A laboratory instrument needs a marking on its deck that identifies the module. Operators read it while the lid stands open.

1. It lies on the flat, powder-coated deck, centred across the width. Lengths below run back from the deck's front edge.
2. A status light ends at 23.5 mm, and the opening for the sample plate begins at 53.4 mm.
3. Two screws with 6.7 mm heads sit at 46.5 mm, each 38 mm from the centre. They must come out without disturbing the marking.
4. The shut lid lies 5.5 mm above the deck.
5. The deck is wiped often with 70% ethanol and dilute bleach.
6. 1,000 are needed a year.

The marking has to fit between two screws and stay on under a wet cloth. I made it a strip of polycarbonate film, 66 x 8 mm and 0.3 mm thick, with adhesive on its back.

- **Length.** The screw heads leave 2 x 38 - 6.7 = 69.3 mm between them. A 66 mm strip stays 1.6 mm clear of each, so the screws can be removed with the label in place.
- **Position.** Its centre lies 47.5 mm behind the deck's front edge. Its rear edge then stops 1.9 mm short of the plate opening, and nothing hangs over the cut edge to be caught and peeled.
- **Corners.** They are rounded to 1 mm, because a sharp corner lifts first when wiped.
- **Lettering.** A blank strip would identify nothing, so this one reads THERMOCYCLER in plain capitals 4 mm high, printed in mirror image on the back of clear film. The word is about 47 mm long, and fits the 66 mm strip. There the ink lies between film and adhesive, out of reach of the cloth, the ethanol and the bleach. The letters are white, because the deck that shows through the film and its clear adhesive is nearly black.

The letters are screen-printed and the adhesive is laid over them. Then a steel-rule die cuts the outline in one stroke. The film needs no other shaping.

The part in CadQuery (millimetres):

```python
"""Label. The origin is the middle of its underside, 47.5 mm behind the deck's front edge; x runs back."""

import cadquery as cq

LABEL = (8, 66, 0.3)  # THERMOCYCLER is printed on the underside in mirror image, white, 4 high, tops toward +x

result = (
    cq.Workplane("XY")
    .box(*LABEL, centered=(True, True, False))
    .edges("|Z")
    .fillet(1)
)
```
